Each of a pallet robot's two lifting rails has a flat top member that carries the pallet. Needed: 300 a year. Sizes in mm, x from the robot's centre line and y from mid-length.

- Two upright webs, 4.8 thick, are welded below it at x 168 and 244. They end at y ±390.
- A 36 mm steel roller runs on its underside at x 206, y 106 to 193.
- A bellows collar is stuck to its underside: 120 wide and 816 long, about x 206.
- A plastic cover is screwed on top with M4 at x 184 and 256, y ±184. Inside, the cover leaves room to x 276 and y ±527.
- Rubber pads on the cover need support out to y ±482, and at mid-length in to x 128.
- A Euro pallet's end boards rest on it beyond y ±455. A warped pallet may stand on two opposite corners, with 2.1 kN on one tip.

The pallet's end boards lie beyond the webs, so the tips are cantilevers and set the thickness. The load acts at about y 468, 78 mm past the webs' ends, and gives 2,085 N x 78 mm = 163 N m. The plate is 124 mm wide there. At 6.35 mm it sees about 196 MPa; at 4.76 mm it would see about 350 MPa, hardly less than the 355 MPa yield of S355. So it is 6.35 mm S355, laser cut, tapped and coated with its webs.

The outline follows what lies above and below. It spans x 146 to 270, which covers the bellows' collar. It runs to y ±492, 10 mm past the end pads, and narrows there with the rail. At mid-length it widens inward to x 126, under the middle pad's edge.

The four M4 screws get more than six turns in the plate, so the cover needs no nuts.

The part in CadQuery (millimetres):

```python
"""Rail plate."""

import cadquery as cq

THICK = 6.35
RAIL_SCREWS = [(x, y) for x in (184, 256) for y in (-184, 184)]
BEAM_T = THICK  # a Euro pallet's end cross boards (EN 13698-1) lie on the rail plate's tips, beyond its webs
BEAM_HALF = [(270, 400), (262, 492), (196, 492), (146, 395), (146, 90), (126, 56)]


def mirrored_y(points):
    return [(x, -y) for x, y in points]


plate = (
    cq.Workplane("XY")
    .polyline(BEAM_HALF + mirrored_y(BEAM_HALF[::-1]))
    .close()
    .extrude(BEAM_T)
    .edges("|Z")
    .fillet(4)
    .faces(">Z")
    .workplane(origin=(0, 0, 0))
    .pushPoints(RAIL_SCREWS)
    .hole(4)
)

result = plate
```
